A winch servo swings the boom of a model catamaran through a gear that turns round the fixed mast. This part is that gear, and it carries the drive up to the boom's fitting.

Heights are from its underside, which rests on an aluminium flange 27 mm across.

- Mast: aluminium tube, 14.29 mm in diameter.
- Winch pinion: 17 teeth, module 0.8, 20°, axis 27.2 mm from the mast's. It must turn three times for one turn of this part.
- A cover leaves room for teeth 22 mm in radius and 10.8 mm high. Above that is a 19.5 mm hole round the mast.
- The boom's fitting sits at 27 to 40 mm height. It has two opposite keys, 4.7 mm wide, starting 7.6 mm from the axis. An M3 screw at 33.5 mm height, square to the keys, keeps it on.
- Torque 1.2 N·m running, 3.3 at stall. Swing ±80°.
- Wet, no grease. One a year.

The part is gear and bearing at once, so the material has to slide on aluminium without grease and keep its size when wet. Acetal does both. Blank and bore are turned in one chucking, which keeps the teeth true to the mast; then the teeth are hobbed.

Three to one on a 17-tooth pinion means 51 teeth, 42.4 mm over the tips. The face is 10.5 mm wide, as much as the cover allows. At stall the teeth carry 3.3/0.0204 = 162 N, about 47 MPa at the root, and 17 MPa when running.

A sleeve of 19 mm rises through the cover to 40 mm. The bore is 14.5 mm, so it has 0.2 mm of play on the mast, and its length keeps the boom from rocking. A 5 mm slot across the top 13 mm takes both keys, at about 8 MPa at stall. The screw only holds the fitting down, in a 3.5 mm hole on one side.

CAD program (CadQuery, mm):

```python
"""Sail wheel."""

import math
import cadquery as cq

SAIL_MODULE = 0.8
WHEEL_TEETH = 51
SAIL_BACKLASH = 0.15
WHEEL_FACE = 10.5
WHEEL_L, WHEEL_HUB, WHEEL_BORE, WHEEL_SLOT = 40, 19, 14.5, 5
GOOSENECK_H = 13


def polar(radius, degrees):
    return radius * math.cos(math.radians(degrees)), radius * math.sin(math.radians(degrees))


def gear_profile(module, teeth, backlash):
    """20 degree involute teeth, the first one on +X."""
    pitch = module * teeth / 2
    base, tip, root = pitch * math.cos(math.radians(20)), pitch + module, pitch - 1.25 * module
    step = 360 / teeth
    middle = (root + tip) / 2

    def roll(r):
        a = math.acos(base / r)
        return math.degrees(math.tan(a) - a)

    def half(r):
        return 90 / teeth - math.degrees(backlash / 2 / pitch) + roll(pitch) - roll(r)

    profile = cq.Workplane("XY").moveTo(*polar(root, -half(root)))
    for k in range(teeth):
        at = lambda r, s: polar(r, k * step + s * half(r))
        profile = (
            profile.threePointArc(at(middle, -1), at(tip, -1))
            .threePointArc(polar(tip, k * step), at(tip, 1))
            .threePointArc(at(middle, 1), at(root, 1))
            .threePointArc(polar(root, (k + 0.5) * step), polar(root, (k + 1) * step - half(root)))
        )
    return profile.close()


wheel = (
    gear_profile(SAIL_MODULE, WHEEL_TEETH, SAIL_BACKLASH)
    .extrude(WHEEL_FACE)
    .union(cq.Workplane("XY").circle(WHEEL_HUB / 2).extrude(WHEEL_L))
    .cut(cq.Workplane("XY").circle(WHEEL_BORE / 2).extrude(WHEEL_L))
)
wheel = wheel.faces(">Z").edges(cq.selectors.RadiusNthSelector(0)).chamfer(0.3)

# takes the gooseneck's keys
slot = (
    cq.Workplane("XY", origin=(0, 0, WHEEL_L - GOOSENECK_H))
    .rect(WHEEL_SLOT, 2 * WHEEL_HUB)
    .extrude(GOOSENECK_H)
)
cross_hole = (
    cq.Workplane("YZ", origin=(0, 0, WHEEL_L - GOOSENECK_H / 2))
    .circle(3.5 / 2)
    .extrude(WHEEL_HUB)
)

result = wheel.cut(slot).cut(cross_hole)
```
